A cycloidal reducer turns its torque into motion by rolling lobed discs against a ring of small rollers. Design the roller.

- It lies loose in a half-round groove of 4 mm diameter, in a band 20 mm long between two bearing rings.
- Two hardened discs, each 9.9 mm thick, press on it side by side, each with up to 1.1 kN at an emergency stop.
- It must turn freely in grease. Clearance counts directly as backlash, and a few microns is all there is.
- Grooves vary slightly from case to case.
- 52 go into each reducer, 156,000 a year.

At 156,000 a year the blank must cost almost nothing, so it is cropped from wire and squared up cold. Bearing steel 100Cr6, hardened right through to 60 HRC, suits a line contact that wanders round the whole surface.

Centreless grinding brings it to 3.998 mm, 0.002 under the groove. Pins are sorted in steps of 0.002 mm and matched to each case, which is easier than holding every groove to a micron.

The length is 19.8 mm, so 0.2 mm remains between the bearing rings and the pin can't jam endways. Edges are chamfered 0.3 mm, which helps it into the groove. It is otherwise a plain cylinder: both discs share one pin, and either end can go in first.

CAD program (CadQuery, mm):

```python
"""Ring pin."""

import cadquery as cq

PIN_D = 4
PIN_L = 19.8
PIN_FIT, PIN_EDGE = 0.002, 0.3  # pins are sorted in grades of 0.002 and matched to the broached grooves and ground flanks

ROLLER_PIN_D = PIN_D - PIN_FIT

pin = (
    cq.Workplane("XY")
    .circle(ROLLER_PIN_D / 2)
    .extrude(PIN_L)
    .faces("<Z or >Z")
    .edges()
    .chamfer(PIN_EDGE)
)

result = pin
```
